A driverless truck of 340 kg is hoisted by a swivel eye on each sloping shoulder of its rear frame. The shoulder is 5 mm mild steel sheet, too thin to hold the eye's bolt. Design what holds it from inside.

The bolt is M12 and reaches 18 in from the shoulder's outer face, through a 13.5 hole. Measured from the bolt's axis, the sheet is flat for 32 up the slope, where a bend begins, and free for 55 down it. Toward the forks a bulkhead stands 70 away; the other way the sheet ends after 82.

If the slings hang badly, one eye carries the whole truck: 3.3 kN in any direction, at up to 42 from the sheet. The inside can't be reached once the truck is built. We need 600 a year.

Nobody can hold a nut inside, so the thread has to be part of the frame. Five millimetres of sheet would give an M12 bolt fewer than three turns. I put a 15 mm S235 pad behind it. The bolt then has 18 - 5 = 13 mm of thread, a little over its diameter, which is right for steel.

A sideways pull makes a moment of 3.3 kN x 42 mm = 140 N m, which would bend the thin sheet round a small nut. The pad is therefore 100 x 50, welded all round. The long side runs along the frame's depth, where there is room. The short side leaves 7 to the bend above. Corners of radius 10 let the weld run round without stopping.

The pad is laser-cut. Its hole is drilled and tapped after welding, through the hole in the sheet, so it lines up and the weld's heat can't spoil it.

The part in FreeCAD (millimetres):

```python
"""Eye pad."""

import FreeCAD as App
import Part
from FreeCAD import Vector

EYE_BOLT = 12
EYE_PAD_L, EYE_PAD_W, EYE_PAD_T, EYE_PAD_CORNER = 100, 50, 15, 10


def make_eye_pad():
    """Welded all round inside the frame's shoulder, then tapped through the sheet's hole for the lifting eye.
    The bolt's axis is z, x runs along the frame's depth, and the face at z = 15 lies on the sheet."""
    pad = Part.makeBox(EYE_PAD_L, EYE_PAD_W, EYE_PAD_T, Vector(-EYE_PAD_L / 2, -EYE_PAD_W / 2, 0))
    corners = [e for e in pad.Edges if e.BoundBox.ZLength > EYE_PAD_T / 2]
    pad = pad.makeFillet(EYE_PAD_CORNER, corners)
    return pad.cut(Part.makeCylinder(EYE_BOLT / 2, EYE_PAD_T))


result = make_eye_pad()
Part.show(result)
```
